Design the cover over a servo motor's power connection. It must also hold the lead. The datum is the outlet's centre on the motor's flat top, with z upward and +Y toward the shaft.

- Four M2 threads in the top at (±9.9, ±7.4).
- A gasket, 1.25 mm thick, to be squeezed by a fifth.
- The 7 mm lead leaves forward, its axis at z = 5.6, through a rubber bush with a neck 9.2 mm wide that needs a 9 mm slot, and a lip behind the wall, 9.8 mm across and 1 mm thick.
- A ferrule on the lead has a flange 12.8 wide, 9.2 high and 1 thick, between y = 6.05 and 7.05, and an 8 mm sleeve behind it. It must take a 50 N pull, push and twist.
- A plug at (2.7, −5), 7.8 × 3.2 mm, its top at z = 2, must not work loose. Three 1.5 mm cores rise from it, 2.5 mm apart along X.
- An earth lug lies beside the plug.
- At most 15 mm high. Another 6 mm lead passes about 16 mm to one side, and its grommet begins at y = −11.5.
- IP65, warm motor, 100,000 a year.

So many small holding features in one shell call for injection moulding, here in flame-retardant PBT-GF30. The box is 25 × 20 mm with 1.5 mm walls, and its top is at z = 12.

Four feet, 1 mm high, stand on metal and set the gasket's squeeze. The M2 × 12 screws sit in corner notches at z = 9 and reach 3 mm into their threads.

Ribs before and behind the ferrule's flange leave 0.15 mm on each side at their lower ends, and their draft narrows that to 0.05 mm at the flange's top. At 50 N, the front pair sees about 2 MPa. The roof is 0.3 mm above the flange and stops it from turning. Another rib ends 0.15 mm above the plug, so the plug can't climb out.

All of this is open downward, so a plain two-plate mould makes it without slides. The bush's slot gets 3.5° sides, because the mould's steel shuts along them. The other outside walls have 1° of draft.

CAD program (CadQuery, mm):

```python
"""Outlet cover. Z is up, +Y points to the shaft end; z = 0 is the foot of the walls, 1 mm above the motor's top."""

import math
import cadquery as cq

SIDE = 60
MOULD_DRAFT, PIN_DRAFT, SHUT_OFF = 1, 0.6, 3.5  # of walls, of pins and ribs, and where steel shuts on steel
GASKET_GAP = 1
WINDOW_L = 4.4
WINDOW_X = 2.7
WINDOW_Z = 57
HEADER_PITCH = 2.5
PLUG_TOP = 32
FERRULE_T = 0.5
FERRULE_FLANGE_T = 1
FERRULE_PLAY = 0.15
STOP_W = 1
OUTLET_W, OUTLET_L, OUTLET_TOP, OUTLET_Z, OUTLET_WALL = 25, 20, 42, 52, 1.5
OUTLET_CORNER, OUTLET_SHOULDER, OUTLET_EDGE = 2, 3, 0.8
OUTLET_SCREW_X = 9.9
OUTLET_SCREW_Y = 7.4
OUTLET_SEAT = 39
OUTLET_HOLE = 2.3
OUTLET_NOTCH_R = 2.4
OUTLET_FOOT_D = 4.3
OUTLET_POST_R = 3.2
OUTLET_FOOT = SIDE / 2 + GASKET_GAP
POWER_D = 7
POWER_Y = 35.6
BUSH_SLOT = 9
BUSH_LIP_D = 9.8
BUSH_LIP = 1
POWER_FERRULE_Z = OUTLET_Z - OUTLET_L / 2 + OUTLET_WALL + BUSH_LIP + 3 * FERRULE_PLAY
CORE_D = 1.5


def polar(radius, angle):
    return radius * math.cos(math.radians(angle)), radius * math.sin(math.radians(angle))


def lean(depth, angle):
    return depth * math.tan(math.radians(angle))


def drafted_rib(center, width, length, height):
    """A rib with sharp corners, which widens upwards by the draft of pins and ribs."""
    spread = 2 * lean(height, PIN_DRAFT)
    return (
        cq.Workplane("XY", origin=center)
        .rect(width, length)
        .workplane(offset=height)
        .rect(width + spread, length + spread)
        .loft(ruled=True)
    )


def outlet_room_section(inset=0):
    """The inside of the outlet, which leaves a post at each corner."""
    width, length, post = OUTLET_W - 2 * OUTLET_WALL, OUTLET_L - 2 * OUTLET_WALL, OUTLET_POST_R
    inner = cq.selectors.BoxSelector((1 - width / 2, 1 - length / 2, -1), (width / 2 - 1, length / 2 - 1, 1))
    return (
        cq.Sketch()
        .rect(width - 2 * inset, length - 2 * inset)
        .rarray(2 * (OUTLET_SCREW_X + post), 2 * (OUTLET_SCREW_Y + post), 2, 2)
        .rect(4 * post + 2 * inset, 4 * post + 2 * inset, mode="s")
        .reset()
        .vertices(inner)
        .fillet(post + inset)
        .reset()
        .vertices("<X or >X or <Y or >Y")
        .fillet(0.6 - inset)
        .reset()
    )


def bush_neck_section(y, width=BUSH_SLOT):
    """The U of the slot in the outlet's front wall, which the bush fills; its sides lean, as the mould shuts along them."""
    axis, (x, rise) = POWER_Y - OUTLET_FOOT, polar(width / 2, SHUT_OFF)
    foot = x + lean(axis + rise, SHUT_OFF)
    return (
        cq.Workplane("XZ", origin=(0, y, 0))
        .moveTo(-foot, 0)
        .lineTo(foot, 0)
        .lineTo(x, axis + rise)
        .threePointArc((0, axis + width / 2), (-x, axis + rise))
        .close()
    )


def outlet_room():
    """What the core of the mould forms in the outlet cover."""
    height = OUTLET_TOP - OUTLET_FOOT
    roof = height - OUTLET_WALL
    top = outlet_room_section(lean(roof, MOULD_DRAFT)).moved(cq.Location(cq.Vector(0, 0, roof)))
    room = cq.Workplane("XY").placeSketch(outlet_room_section(), top).loft(ruled=True)
    vault = (
        cq.Workplane("XY")
        .box(OUTLET_W - 2 * OUTLET_WALL, 2 * OUTLET_L, roof, centered=(True, True, False))
        .edges("|Y and >Z")
        .fillet(OUTLET_SHOULDER - 1)
    )
    room = room.intersect(vault)
    # ribs before and behind the ferrule's flange take pull and push; its flats, under the roof, take twist
    flange = OUTLET_Z - POWER_FERRULE_Z
    for gap, start, length in (
        (BUSH_LIP_D, flange + FERRULE_PLAY, 2 * STOP_W),
        (POWER_D + 2 * FERRULE_T, flange - FERRULE_FLANGE_T - FERRULE_PLAY - STOP_W, STOP_W),
    ):
        width = OUTLET_SCREW_X - (gap + 3 * FERRULE_PLAY) / 2
        x, y = OUTLET_SCREW_X - width / 2, start + length / 2
        for side_x in (-x, x):
            room = room.cut(drafted_rib((side_x, y, 0), width, length, height))
    # a rib between two cores keeps the plug down in its socket
    plug_rib_center = (
        WINDOW_X - HEADER_PITCH / 2,
        OUTLET_Z - WINDOW_Z - CORE_D / 2 - WINDOW_L / 2,
        PLUG_TOP + FERRULE_PLAY - OUTLET_FOOT,
    )
    room = room.cut(drafted_rib(plug_rib_center, STOP_W, WINDOW_L, height))
    neck = bush_neck_section(OUTLET_L / 2).extrude(OUTLET_WALL + BUSH_LIP)
    holes = (
        cq.Workplane("XY")
        .rarray(2 * OUTLET_SCREW_X, 2 * OUTLET_SCREW_Y, 2, 2)
        .circle(OUTLET_HOLE / 2 + 0.1)
        .extrude(OUTLET_SEAT - OUTLET_FOOT, taper=PIN_DRAFT)
    )
    return room.union(neck).union(holes)


height, seat = OUTLET_TOP - OUTLET_FOOT, OUTLET_SEAT - OUTLET_FOOT
cover = (
    cq.Workplane("XY")
    .rect(OUTLET_W, OUTLET_L)
    .extrude(height, taper=MOULD_DRAFT)
    .edges("|Y and >Z")
    .fillet(OUTLET_SHOULDER)
)
rounded = (
    cq.Workplane("XY")
    .placeSketch(cq.Sketch().rect(OUTLET_W, OUTLET_L).vertices().fillet(OUTLET_CORNER).reset())
    .extrude(height, taper=MOULD_DRAFT)
)
notch_section = (
    cq.Sketch()
    .rarray(2 * (OUTLET_SCREW_X + OUTLET_NOTCH_R), 2 * (OUTLET_SCREW_Y + OUTLET_NOTCH_R), 2, 2)
    .rect(4 * OUTLET_NOTCH_R, 4 * OUTLET_NOTCH_R)
    .reset()
    .vertices()
    .fillet(OUTLET_NOTCH_R)
    .reset()
)
notches = (
    cq.Workplane("XY", origin=(0, 0, seat))
    .placeSketch(notch_section)
    .extrude(height - seat + 1, taper=-MOULD_DRAFT)
)
side_top = OUTLET_L / 2 - lean(height, MOULD_DRAFT)
side = (
    cq.Workplane("YZ")
    .polyline([(-OUTLET_L / 2, 0), (OUTLET_L / 2, 0), (side_top, height), (-side_top, height)])
    .close()
    .extrude(OUTLET_W, both=True)
    .edges("|X and >Z")
    .fillet(OUTLET_EDGE)
)
cover = cover.intersect(rounded).cut(notches).intersect(side).cut(outlet_room())
# a foot under each screw stands on the body
feet = (
    cq.Workplane("XY")
    .rarray(2 * OUTLET_SCREW_X, 2 * OUTLET_SCREW_Y, 2, 2)
    .circle(OUTLET_FOOT_D / 2)
    .circle(OUTLET_HOLE / 2 + 0.1)
    .extrude(-GASKET_GAP)
)

result = cover.union(feet)
```
